Design the rear wall of a robot's liquid cabinet. The cabinet hangs by this wall on the robot's column.

Datum: the axis of the fog pipe that passes through it; y across, z up.
- It closes an aluminium surround, 357 × 547 inside with R48.5 corners, from z −143.5 to 403.5.
- Fog pipe: 50 mm outside, fixed on the column, to pass with at least 3 mm of play all round.
- Four threaded aluminium bosses at (±138, 134) and (±138, 315). Their 11 mm pilots pass backwards through the wall.
- Four M6 screws into the column at (±90, −112) and (±90, 360).
- Cable grommet for a 40 mm hole at (130, −50).
- The fog bath is held by M4 screws from the front at (−167, −48), (−167, 20), (83, −84) and (83, −55). The back can't be reached.
- The full cabinet weighs 250 N, centred 90 mm ahead of the wall.
- Disinfectant may splash it. 300 a year.

A flat plate does this job, laser-cut from 1.5 mm aluminium 5052 to the surround's inside outline. It drops into the surround, is welded round its edge and is powder coated with it, which keeps the disinfectant off the metal.

The weight hardly loads it. If the four 11 mm pilots carried all 250 N, the sheet's edges would see 250 / (4 × 11 × 1.5) = 3.8 MPa. The moment, 250 N × 90 mm, pulls with about 50 N on the upper pair of M6 screws, 472 mm above the lower. The bosses are welded in, with 0.3 mm of play for their pilots.

The fog pipe's hole is 58 mm, so the pipe has 4 mm all round when the cabinet is hung over it. The M6 screws have 6.6 mm holes. The bath's screws need threads that stay in place without access from behind, so those four holes are 5.4 mm, for M4 clinch nuts.

The model, in FreeCAD:

```python
"""Cabinet back.

Drawn about the floor under the middle of the robot's base, with x to the rear: the fog pipe's axis, the brief's datum, is at y = 0, z = 640.
"""

import FreeCAD as App
import Part
from FreeCAD import Vector

SHEET = 1.5
CLEAR = {3: 3.4, 4: 4.5, 6: 6.6}
CLINCH = {3: (4.2, 6.3, 1.5), 4: (5.4, 7.9, 2), 6: (8.7, 11, 4)}  # self-clinching nuts: shank, body, height
HALF = 180  # half the width of base, column and cabinet
TOP_Z = 1045
SHOULDER_R = 50
CABINET_X1 = 41
CABINET_Z = 495
CABINET_H = TOP_Z - CABINET_Z
BACK_X = CABINET_X1 - SHEET  # inside of the cabinet's back
TANK_BOLTS = [(y, z) for y in (-138, 138) for z in (774, 955)]
HANGERS = [(y, z) for y in (-90, 90) for z in (528, 1000)]
BOSS_PILOT = 11
BATH_EARS = [(-167, 592), (-167, 660), (83, 556), (83, 585)]
HARNESS_AT = (130, 590)
HARNESS_HOLE = 40
PIPE_D = 50
DUCT_Z = 640


def holes(points, d, depth=5):
    x = BACK_X + SHEET / 2 - depth / 2
    return [Part.makeCylinder(d / 2, depth, Vector(x, y, z), Vector(1, 0, 0)) for y, z in points]


back = Part.makeBox(
    SHEET, 2 * (HALF - SHEET), CABINET_H - 2 * SHEET, Vector(BACK_X, SHEET - HALF, CABINET_Z + SHEET)
)
corners = [e for e in back.Edges if e.BoundBox.XLength > SHEET / 2]
back = back.makeFillet(SHOULDER_R - SHEET, corners)

back = back.cut(
    holes(TANK_BOLTS, BOSS_PILOT + 0.3)
    + holes(HANGERS, CLEAR[6])
    + holes([(0, DUCT_Z)], PIPE_D + 8)
    + holes([HARNESS_AT], HARNESS_HOLE)
    + holes(BATH_EARS, CLINCH[4][0])
)

result = back
Part.show(result)
```
